We need the cover for the base of a bench test station, 100 a year, for dry labs where it is wiped with a damp cloth and people press a screen and hit a stop button on it. Measured from the centre of the base plate's underside, the plate is 261.4 wide, 295.4 deep and 12 mm thick, with M3 threads 4 mm up in its edges: two in front at 91 mm either side, and one in the middle of each side. A rear panel stands flush with the plate's rear edge, its top 128.3 mm up, with M3 nuts at 80 mm either side, 117 up; a 40 mm column rises 98 behind the centre, the screen needs a 119 × 93 cut-out centred 62.5 right and 84 in front, the stop button a 22.3 hole in the left wall, 80 in front and 88 up, and the cover must lift off up the column for service. There is a 230 V supply inside, so the cover needs an earth of its own: an M4 stud, 10 mm long, welded under the deck 100 left and 40 behind.

The cover has to close the top and three sides, since the rear panel closes the fourth. I fold it from one blank of 1.2 mm DC01, laser-cut and powder coated: deck, front, two sides and a 20 mm lip that laps over the rear panel. The corners stay open, so nothing needs welding there. The earth stud is a bought part and not in the program; it is welded on before coating, and its thread is masked, because powder insulates.

Outside it measures 264 × 298 × 130 mm. Before coating, that leaves 0.1 mm between plate and wall on each side, and 0.5 mm between the deck and the panel's top. Powder of about 0.08 mm takes most of the 0.1 mm, and the folds scatter by more, so a wall may have to spring out over the plate. With open corners it does so easily: 0.3 mm takes about 5 N at a side wall's lower edge. The column's hole is 42 mm, 1 mm clear all round, so the hood slides up without scratching. The holes to the plate are 3.4 mm. Those in the lip are 4 mm, because the panel's nuts add their own scatter to that of the folds.

CAD program (CadQuery, mm):

```python
"""Hood. Deck with front, sides and a rear lip; the corners stay open. The deck's top is z = 0."""

import math

import cadquery as cq

CLEAR = {2: 2.4, 2.5: 2.9, 3: 3.4, 4: 4.5, 5: 5.5, 6: 6.6, 8: 9}
BASE_W, BASE_D, BASE_H = 264, 298, 130
SHEET = 1.2  # the hood's thickness; every bend's inside radius is the same
HOOD_LIP = 20
LIP_DROP = 13
LIP_SCREWS_X = (-80, 80)
LIP_HOLE = 4
HOOD_SCREW_Z = 4
HOOD_SCREWS_X = (-91, 91)
COLUMN_Y, COLUMN_HOLE = 98, 42
TOUCH_AT = (62.5, -84)
TOUCH_CUT = (119, 93)
STOP_Y, STOP_DROP, STOP_HOLE = -80, 42, 22.3  # stop button in the left wall, at the operator's hand


def flange_section(at, outward, toward, sheet, leg):
    """Section of a 90 degree bend and its leg. at: where the bend starts on the sheet's outer face; leg: over the outside."""
    normal = cq.Vector(*outward).cross(cq.Vector(*toward))
    c = math.sqrt(0.5)
    return (
        cq.Workplane(cq.Plane(origin=at, xDir=outward, normal=normal))
        .moveTo(0, 0)
        .threePointArc((2 * sheet * c, 2 * sheet * (1 - c)), (2 * sheet, 2 * sheet))
        .lineTo(2 * sheet, leg)
        .lineTo(sheet, leg)
        .lineTo(sheet, 2 * sheet)
        .threePointArc((sheet * c, sheet * (2 - c)), (0, sheet))
        .close()
    )


x, y = BASE_W / 2 - 2 * SHEET, BASE_D / 2 - 2 * SHEET
touch_cut = cq.Workplane("XY").box(*TOUCH_CUT, 4 * SHEET).edges("|Z").fillet(1).translate((*TOUCH_AT, 0))
hood = (
    cq.Workplane("XY")
    .rect(2 * x, 2 * y)
    .moveTo(0, COLUMN_Y)
    .circle(COLUMN_HOLE / 2)
    .extrude(-SHEET)
    .cut(touch_cut)
)
for side in (-1, 1):
    hood = hood.union(
        flange_section((side * x, 0, 0), (side, 0, 0), (0, 0, -1), SHEET, BASE_H).extrude(y, both=True)
    )
    hood = hood.union(
        flange_section((0, side * y, 0), (0, side, 0), (0, 0, -1), SHEET, HOOD_LIP if side > 0 else BASE_H).extrude(x, both=True)
    )

screw_z = HOOD_SCREW_Z - BASE_H
front_holes = (
    cq.Workplane("XZ", origin=(0, -BASE_D / 2, screw_z))
    .pushPoints([(sx, 0) for sx in HOOD_SCREWS_X])
    .circle(CLEAR[3] / 2)
    .extrude(-2 * SHEET)
)
side_holes = cq.Workplane("YZ", origin=(0, 0, screw_z)).circle(CLEAR[3] / 2).extrude(BASE_W, both=True)
lip_holes = (
    cq.Workplane("XZ", origin=(0, BASE_D / 2, -LIP_DROP))
    .pushPoints([(sx, 0) for sx in LIP_SCREWS_X])
    .circle(LIP_HOLE / 2)
    .extrude(2 * SHEET)
)
stop_hole = (
    cq.Workplane("YZ", origin=(-BASE_W / 2, STOP_Y, -STOP_DROP))
    .circle(STOP_HOLE / 2)
    .extrude(2 * SHEET)
)

result = hood.cut(front_holes).cut(side_holes).cut(lip_holes).cut(stop_hole)
```
